At the back of a refrigerated centrifuge's welded frame, a wall carries the lid's hinges, the condenser and the mains inlet. In mm from the rotor's axis (x right, y back) and the bench (z), its outer face lies at y 288 from x −277 to 456, between base (z 21) and deck (308.5), which ends at x 286.5; beyond it the cooling bay's cover lies over the wall, its underside falling from z 323 to 321 at x 446. There are screws at (±210, 268, 308.5) for the deck and y 268, z 50/270 for the end covers. In x and z, hinge brackets stand on it at ±236 and ±250, 216 to 306, and pull up with about 350 N; the condenser bolts on at (300/436, 40/280) and blows out through the wall from a fan of 134 mm bore, where no 12 mm test finger may enter; the inlet's 33.4 × 65.4 mm body sits at (225, 90) with screws 23 mm either side, and M4 earth studs at (−10, 280) and (215, 240); 3,000 a year.

Hot air has to leave through the same sheet that holds the hinges, so the air slots are kept to the condenser's area and the metal behind the hinges stays almost whole. I cut the wall from 3 mm S235 by laser and fold it: the steel welds well, and 3 mm holds six turns of an M3 thread.

The vent is 38 slots of 58 × 8 mm. They open 38 × 450 ≈ 17,100 mm², more than the fan's π/4 × 134² ≈ 14,100 mm², and 8 mm keeps the test finger out. Webs of 4 mm remain between the rows.

The ends fold in 28 mm, which stiffens the wall and gives the end covers their threads. Two 36 mm tabs carry the deck, and the wall's edge stays 2 mm below it, so that edge can't lift it off them. The inlet's 34 × 66 mm opening leaves 0.3 mm a side. From x 287.5 to 446 the wall rises to 320 mm, which closes the back of the cooling bay to within 1 to 3 mm of its cover and stays 1 mm clear of the deck's end.

CAD program (CadQuery, mm):

```python
"""Rear wall."""

import cadquery as cq

SIDES = (-1, 1)
LEFT, RIGHT, REAR = -277, 456, 288
FOOT_H = 15
BASE_T, PLATE_T, DECK_T = 6, 3, 1.5
FLOOR, DECK = FOOT_H + BASE_T, 310
WALL_TOP = DECK - DECK_T
FLANGE, FLANGE_HOLE, TAB_X, TAB_W = 28, 20, 210, 36
FLANGE_Y = REAR - FLANGE_HOLE
DECK_SCREWS = [(s * TAB_X, FLANGE_Y) for s in SIDES]
SIDE_SCREWS = [(FLANGE_Y, z) for z in (50, 270)]
BAY_LEFT = 284.5
BAY_TOP = 326
CONDENSER_AT, CONDENSER_HOLES = (368, REAR, 160), [(a * 68, b * 120) for a in SIDES for b in SIDES]
INLET_AT = (225, REAR, 90)
STUDS = [(-10, 280), (215, 240)]  # earth studs
REAR_TAPS = [(s * 23, 0) for s in SIDES]


def block(x0, x1, y0, y1, z0, z1):
    return cq.Workplane("XY", origin=(x0, y0, z0)).box(x1 - x0, y1 - y0, z1 - z0, centered=False)


# A wall with end flanges and two tabs for the deck
inner = REAR - FLANGE
wall = (
    block(LEFT, RIGHT, inner, REAR, FLOOR, WALL_TOP - 2)
    .edges("|Z and >Y").fillet(2 * PLATE_T)
    .cut(
        block(LEFT + PLATE_T, RIGHT - PLATE_T, inner, REAR - PLATE_T, FLOOR, WALL_TOP - 2)
        .edges("|Z and >Y").fillet(PLATE_T)
    )
    .union(block(BAY_LEFT + 3, RIGHT - 10, REAR - PLATE_T, REAR, WALL_TOP - 2, BAY_TOP - 6))
)
for x in (-TAB_X, TAB_X):
    x0, x1 = x - TAB_W / 2, x + TAB_W / 2
    tab = (
        block(x0, x1, inner, REAR, WALL_TOP - 9, WALL_TOP)
        .edges("|X and >Y and >Z").fillet(2 * PLATE_T)
        .cut(
            block(x0, x1, inner, REAR - PLATE_T, WALL_TOP - 9, WALL_TOP - PLATE_T)
            .edges("|X and >Y and >Z").fillet(PLATE_T)
        )
    )
    wall = wall.cut(block(x0 - PLATE_T, x1 + PLATE_T, inner, REAR, WALL_TOP - 9, WALL_TOP)).union(tab)

wall = (
    wall
    .cut(cq.Workplane("XY", origin=(0, 0, DECK)).pushPoints(DECK_SCREWS).circle(3 / 2).extrude(-6))
    .cut(cq.Workplane("YZ", origin=(LEFT, 0, 0)).pushPoints(SIDE_SCREWS).circle(3 / 2).extrude(RIGHT - LEFT))
)

condenser = cq.Workplane("XZ", origin=CONDENSER_AT)
inlet = cq.Workplane("XZ", origin=INLET_AT)
rear = cq.Workplane("XZ", origin=(0, REAR, 0))

result = (
    wall
    .cut(condenser.rarray(64, 12, 2, 19).slot2D(58, 8).extrude(PLATE_T))
    .cut(inlet.rect(34, 66).extrude(PLATE_T))
    .cut(condenser.pushPoints(CONDENSER_HOLES).circle(4.5 / 2).extrude(PLATE_T))
    .cut(inlet.pushPoints(REAR_TAPS).circle(3 / 2).extrude(PLATE_T))
    .cut(rear.pushPoints(STUDS).circle(4 / 2).extrude(PLATE_T))
)
```
